The robot is moved by fork truck, and we need the bracket that a fork lifts it by at the front right corner. The same piece, turned half round, serves at the rear left.

Datum: middle of the feet, on the floor; x forward, y to the left, z up. The base offers a flat side pad at y = −123, from x = 35 to 77 and up to z = 56, with room for M10 threads at x = 50, z = 17 and 42. A foot 26 high begins at x = 106 and joins the base's side with an 11 mm fillet. The fork is 100 by 40, runs along x, and is centred near y = −215. Keep clear of the floor.

The robot weighs 150 kg and hangs on four brackets; allow double for jolts, so 740 N each. 600 a year.

The fork runs along x but the pad faces sideways, so the bracket is an L: a leg on the pad and a plate across the fork's path. One bend in 10 mm S235 makes it from a laser-cut blank, with no weld.

The plate's front face is at x = 99, 7 mm short of the foot. The bend's 12 mm inside radius gives 22 outside, which clears the foot's fillet. The window is 119 by 58, so a 100 by 40 fork enters with play. It starts 11 mm beyond the bend, short of the usual two thicknesses, so folding may draw its near edge a little; the fork has 9 mm of play there, which takes that up.

The load twists the leg: 3 × 740 N × 87 mm/(101 × 10²) = 19 MPa. The 20 mm web over the window, taken as a cantilever on its own, bends with 740 × 60/(10 × 20²/6) = 67 MPa. Both are low, which leaves the plate room for knocks from the truck. Two 11 mm holes take M10 screws. The outer corners are rounded to 24 mm for shins, and the lower edge stays 1 mm off the floor.

The part in FreeCAD (millimetres):

```python
"""Fork bracket right."""

import math

import FreeCAD as App
import Part
from FreeCAD import Vector

CLEAR = {3: 3.4, 4: 4.5, 5: 5.5, 6: 6.6, 8: 9, 10: 11}
FORK_X, FORK_Y, FORK_TIP, FORK_H, FORK_T, FORK_BEND, FORK_LEG = 99, 123, 291, 102, 10, 12, 66
FORK_R, FORK_HOLE_X, FORK_HOLE_Z = 24, 50, (17, 42)
FORK_WINDOW, FORK_WINDOW_R = (156, 275, 24, 82), 7  # from, to, bottom, top; it keeps one thickness from the bend


FORK_FOOT, FORK_SHOULDER = 1, (50, 25)  # lower edge above the floor; the leg's slope starts at this height and runs in so far


def make_fork_bracket():
    """The front left bracket, about the middle of the feet; mirrored below, it becomes the front right one."""
    tip, outer = FORK_X - FORK_LEG, FORK_BEND + FORK_T

    # L-shaped plan; both arcs of the bend share one centre
    bend = Vector(FORK_X - outer, FORK_Y + outer, FORK_FOOT)
    diagonal = Vector(math.sqrt(0.5), -math.sqrt(0.5), 0)
    a = Vector(tip, FORK_Y, FORK_FOOT)
    b = Vector(bend.x, FORK_Y, FORK_FOOT)
    c = Vector(FORK_X, bend.y, FORK_FOOT)
    d = Vector(FORK_X, FORK_TIP, FORK_FOOT)
    e = Vector(FORK_X - FORK_T, FORK_TIP, FORK_FOOT)
    f = Vector(FORK_X - FORK_T, bend.y, FORK_FOOT)
    g = Vector(bend.x, FORK_Y + FORK_T, FORK_FOOT)
    h = Vector(tip, FORK_Y + FORK_T, FORK_FOOT)
    plan = Part.Wire([
        Part.LineSegment(a, b).toShape(),
        Part.Arc(b, bend + diagonal * outer, c).toShape(),
        Part.LineSegment(c, d).toShape(),
        Part.LineSegment(d, e).toShape(),
        Part.LineSegment(e, f).toShape(),
        Part.Arc(f, bend + diagonal * FORK_BEND, g).toShape(),
        Part.LineSegment(g, h).toShape(),
        Part.LineSegment(h, a).toShape(),
    ])
    fork = Part.Face(plan).extrude(Vector(0, 0, FORK_H - FORK_FOOT))

    # round the top and bottom corners at the tip
    corners = [edge for edge in fork.Edges
               if abs(edge.CenterOfMass.y - FORK_TIP) < 0.01 and abs(edge.Length - FORK_T) < 0.01]
    fork = fork.makeFillet(FORK_R, corners)

    y0, y1, z0, z1 = FORK_WINDOW
    window = Part.makeBox(FORK_T + 2, y1 - y0, z1 - z0, Vector(FORK_X - FORK_T - 1, y0, z0))
    window = window.makeFillet(FORK_WINDOW_R, [edge for edge in window.Edges if edge.BoundBox.XLength > 1])
    fork = fork.cut(window)

    # sloped shoulder and screw holes, across the leg
    y = FORK_Y - 1
    slope = Part.makePolygon([
        Vector(tip, y, FORK_SHOULDER[0]),
        Vector(tip + FORK_SHOULDER[1], y, FORK_H),
        Vector(tip, y, FORK_H),
        Vector(tip, y, FORK_SHOULDER[0]),
    ])
    fork = fork.cut(Part.Face(slope).extrude(Vector(0, FORK_T + 2, 0)))
    for z in FORK_HOLE_Z:
        fork = fork.cut(Part.makeCylinder(CLEAR[10] / 2, FORK_T + 2, Vector(FORK_HOLE_X, y, z), Vector(0, 1, 0)))
    return fork


result = make_fork_bracket().mirror(Vector(0, 0, 0), Vector(0, 1, 0))
Part.show(result)
```
